- Fixes a 12 V power supply to the wooden floor of a router's electronics box.
- Datum: the supply's centre on the floor.
- Supply: 58 × 85 mm, 33 mm high, 0.15 kg. Its only threads are two M3 in its underside, 6 mm deep, at (0, ±27.5).
- Floor: 3.5 mm screws at (±35, ±38), driven from above with the supply in place. Their heads are 6.7 mm across.
- Load: its own weight, and shaking from the machine.
- Air in the box: up to about 45 °C.
- Make one a year.

The supply can be held only from below, and the floor only from above, so a plate between them has to serve both. It is a flat PETG print, 3 mm thick, which is plenty for 0.15 kg.

The plate is 60 × 87 mm, 1 mm larger than the supply all round. Two M3 screws go up through it at ±27.5 mm. Their heads lie in countersinks in the underside, so the tray sits flat on the floor. An M3 × 6 then enters the supply by 3 mm.

At each end a 10 mm wide strip reaches out past the sides and carries the floor screws at x = ±35. A head there stays 2.7 mm clear of the supply's case, so a screwdriver comes straight down. The tray is printed upside down, with the countersinks opening upward.

CAD program (FreeCAD, mm):

```python
"""Supply tray."""

import FreeCAD as App
import Part
from FreeCAD import Vector

SIDES = (-1, 1)
CLEAR = {2: 2.2, 3: 3.4, 3.5: 4, 4: 4.5, 5: 5.5, 6: 6.6}
COUNTERSINK = {3: 6.72, 4: 8.96}
TRAY_T, TRAY_EAR_D = 3, 10
SMALL_TRAY = (60, 87)
SMALL_EARS = (70, 76)
SMALL_HOLES = 55


def grid(a, b):
    """Four points a by b apart, round the origin."""
    return [(i * a / 2, j * b / 2) for i in SIDES for j in SIDES]


def span(size, middle=0):
    return middle - size / 2, middle + size / 2


def at_z(z, points):
    return [Vector(*p, z) for p in points]


def slot(y, length, d, height):
    """A bar with round ends, length between their centres."""
    x, r = length / 2, d / 2
    wire = Part.Wire([
        Part.LineSegment(Vector(-x, y - r, 0), Vector(x, y - r, 0)).toShape(),
        Part.Arc(Vector(x, y - r, 0), Vector(x + r, y, 0), Vector(x, y + r, 0)).toShape(),
        Part.LineSegment(Vector(x, y + r, 0), Vector(-x, y + r, 0)).toShape(),
        Part.Arc(Vector(-x, y + r, 0), Vector(-x - r, y, 0), Vector(-x, y - r, 0)).toShape(),
    ])
    return Part.Face(wire).extrude(Vector(0, 0, height))


def holes(points, d, depth):
    return [Part.makeCylinder(d / 2, depth, p) for p in points]


def countersinks(points, d, bore):
    """90 degree cones from d at the face down to bore."""
    return [Part.makeCone(d / 2, bore / 2, (d - bore) / 2, p) for p in points]


size = SMALL_TRAY
ear_grid = SMALL_EARS
sunk = [(0, y) for y in span(SMALL_HOLES)]

plate = Part.makeBox(*size, TRAY_T, Vector(-size[0] / 2, -size[1] / 2, 0))
corners = [e for e in plate.Edges if e.BoundBox.ZLength > TRAY_T / 2]
plate = plate.makeFillet(3, corners)
ears = [slot(y, ear_grid[0], TRAY_EAR_D, TRAY_T) for y in span(ear_grid[1])]
part = plate.multiFuse(ears).removeSplitter()

cutters = holes(at_z(0, grid(*ear_grid)), CLEAR[3.5], TRAY_T)
cutters += holes(at_z(0, sunk), CLEAR[3], TRAY_T)
cutters += countersinks(at_z(0, sunk), COUNTERSINK[3], CLEAR[3])
for cutter in cutters:
    part = part.cut(cutter)

result = part.removeSplitter()
Part.show(result)
```
